- Job: one of three levelling feet that carry a record turntable on a polished granite slab.
- Datum: underside of the deck, which stands 30 mm above the slab.
- Two feet screw into M8 x 1 holes through the 15 mm deck. The third screws into a 5 mm steel plate fixed under it. Above this plate the deck is open, with free room 20 mm high and at least 6 mm all round the foot's axis. The same foot must suit both.
- Each is locked by a 4 mm thick M8 x 1 nut below its threaded hole.
- It must extend by 3 mm for levelling, turned by hand. Nothing may stand above the deck, where the platter turns.
- Load: about 60 N standing; allow 100 N, with a sideways push up to 70 N.
- It must neither scratch the stone nor slide easily.
- Dry living room; 600 a year.

One foot has to serve two thread depths. Its M8 x 1 thread therefore runs from 12 mm above the datum to 9.5 mm below, which covers the 5 mm plate and the 4 mm nut. In the deck the stud ends 3 mm below the top.

I turn it from stainless 303 with a knurled 20 mm body for the fingers. The body tapers to 15 mm at the bottom, where a recess 12.2 mm across and 1 mm deep locates a bonded 12 x 2 mm rubber pad. The pad grips the stone and keeps steel off it.

The worst section is the thread at the nut in the deck, 29 mm above the slab with the foot fully extended. A 70 N side push gives 70 x 29 / 30.5 = 67 MPa, far below the steel's yield. A 6.6 mm relief beneath the thread lets the tool run out.

CAD program (CadQuery, mm):

```python
"""Foot."""

import cadquery as cq

FOOT_D, FOOT_H, FOOT_NECK, FOOT_STUD, SOLE_D, SOLE_T, SOLE_SINK = 20, 30, 11, 12, 12, 2, 1

tip = SOLE_T - SOLE_SINK - FOOT_H

# knurled, M8 x 1: screws out 3 mm for levelling, and a thin nut locks it
foot = (
    cq.Workplane("XZ")
    .polyline([
        (0, tip),
        ((SOLE_D + 3) / 2, tip),
        (FOOT_D / 2, tip + 5),
        (FOOT_D / 2, -FOOT_NECK - 0.5),
        (FOOT_D / 2 - 0.5, -FOOT_NECK),
        (6.6 / 2, -FOOT_NECK),
        (6.6 / 2, 1.5 - FOOT_NECK),
        (8 / 2, 1.5 - FOOT_NECK),
        (8 / 2, FOOT_STUD - 0.7),
        (8 / 2 - 0.7, FOOT_STUD),
        (0, FOOT_STUD),
    ])
    .close()
    .revolve(360, (0, 0, 0), (0, 1, 0))
)
sole_recess = cq.Workplane("XY", origin=(0, 0, tip)).circle((SOLE_D + 0.2) / 2).extrude(SOLE_SINK)

result = foot.cut(sole_recess)
```
